This gear turns a lifting shaft and is at the same time the crank at that shaft's end. Two identical ones raise a 1,000 kg load together, half a turn up and half a turn back.
- Shaft: 25 mm, with an 8 x 7 mm key opposite the crank pin.
- Along the shaft there are 30 mm between the bearing's inner ring, 33.6 mm across, and a circlip. The fixed side plate is flush with the ring.
- Crank pin: a shoulder screw with M16 thread, 30 mm from the shaft, loaded with up to 6.3 kN as it lifts, when the load lies 100 mm off centre both ways.
- Mating gears: module 3, 20 degrees, 24 teeth, at 108 mm centres. All axes lie on one level line.
- Tooth force up to 4.7 kN, slow, in grease.
- With the load lowered, the pins of both gears must hang straight down.
- Make 3,000 a year.

The centres and the mating gears settle the teeth: 2 × 108/3 − 24 = 48, on a pitch circle of 144 mm. The pin's 30 mm throw lies well inside that, so gear and crank can be one piece.

The teeth are 28 mm wide. Bending is about 4,700/(28 × 3 × 0.4) = 140 MPa, which tempered 42CrMo4 bears easily. The blank is quenched and tempered first, so that no heat warps the finished teeth. Then it is turned, hobbed, milled, broached and tapped, and its bore is ground.

A hub 2 mm high and 33 mm across fills the rest of the 30 mm. It presses on the bearing's inner ring alone and holds the teeth clear of the side plate. Over the keyway, though, a closed hub would keep a wall of only 0.7 mm, and 0.2 mm at the keyway's corners, which the broach could tear off. So the keyway is open right through the hub's rim, 8 mm wide and 2 mm deep, and this opening is milled before the keyway is broached; the rest of the hub still bears on the ring.

The M16 hole leaves 9.5 mm to the bore, with the keyway on the far side.

For identical gears to mesh with both pins plumb, each needs a tooth a quarter pitch off the level line. Keyway and pin hole are therefore turned by 1.875 degrees from a tooth, and both are cut from that tooth.

The model, in CadQuery:

```python
"""Crank gear."""

import math
import cadquery as cq

MODULE, BACKLASH = 3, 0.15
CRANK_TEETH = 48
GEAR_W = 28
GEAR_HUB = 2
CRANK_HUB_D = 33
SHAFT_D = 25
THROW = 30
KEY_W = 8
KEY_WAY = 3.3


def polar(r, degrees):
    return r * math.cos(math.radians(degrees)), r * math.sin(math.radians(degrees))


def gear_blank(teeth, width, z):
    """20 degree involute teeth, the first on +x."""
    pitch = MODULE * teeth / 2
    base, tip, root = pitch * math.cos(math.radians(20)), pitch + MODULE, pitch - 1.25 * MODULE
    middle = (root + tip) / 2

    def unwound(r):
        a = math.acos(base / r)
        return math.tan(a) - a

    def flank(r, tooth, side):
        half = (math.pi * MODULE / 2 - BACKLASH) / (2 * pitch) + unwound(pitch) - unwound(r)
        return polar(r, 360 * tooth / teeth + side * math.degrees(half))

    outline = cq.Workplane("XY", origin=(0, 0, z)).moveTo(*flank(root, 0, -1))
    for k in range(teeth):
        if k > 0:
            outline = outline.lineTo(*flank(root, k, -1))
        outline = (
            outline.threePointArc(flank(middle, k, -1), flank(tip, k, -1))
            .lineTo(*flank(tip, k, 1))
            .threePointArc(flank(middle, k, 1), flank(root, k, 1))
        )
    return outline.close().extrude(width)


def key_slot(reach, length, angle):
    return (
        cq.Workplane("XY")
        .box(reach, KEY_W, length, centered=(False, True, False))
        .rotate((0, 0, 0), (0, 0, 1), angle)
    )


TIMING = 90 / CRANK_TEETH  # the keyway lies a quarter pitch off a tooth, so that both cranks hang plumb

gear = gear_blank(CRANK_TEETH, GEAR_W, GEAR_HUB).union(
    cq.Workplane("XY").circle(CRANK_HUB_D / 2).extrude(GEAR_HUB)
)

# An H7 bore with a lead-in at z = 0 and a DIN 6885 keyway
gear = (
    gear.faces("<Z").workplane(origin=(0, 0, 0)).hole(SHAFT_D)
    .faces("<Z").edges(cq.selectors.RadiusNthSelector(0)).chamfer(0.5)
    .cut(key_slot(SHAFT_D / 2 + KEY_WAY, GEAR_HUB + GEAR_W, -TIMING))
)

# the keyway is open through the hub's rim, where the broach would tear off a sliver
gear = gear.cut(key_slot(CRANK_HUB_D / 2 + 1, GEAR_HUB, -TIMING))

gear = (
    gear.faces(">Z").workplane(origin=(0, 0, 0))
    .pushPoints([polar(THROW, 180 - TIMING)])
    .hole(16)
)

result = gear
```
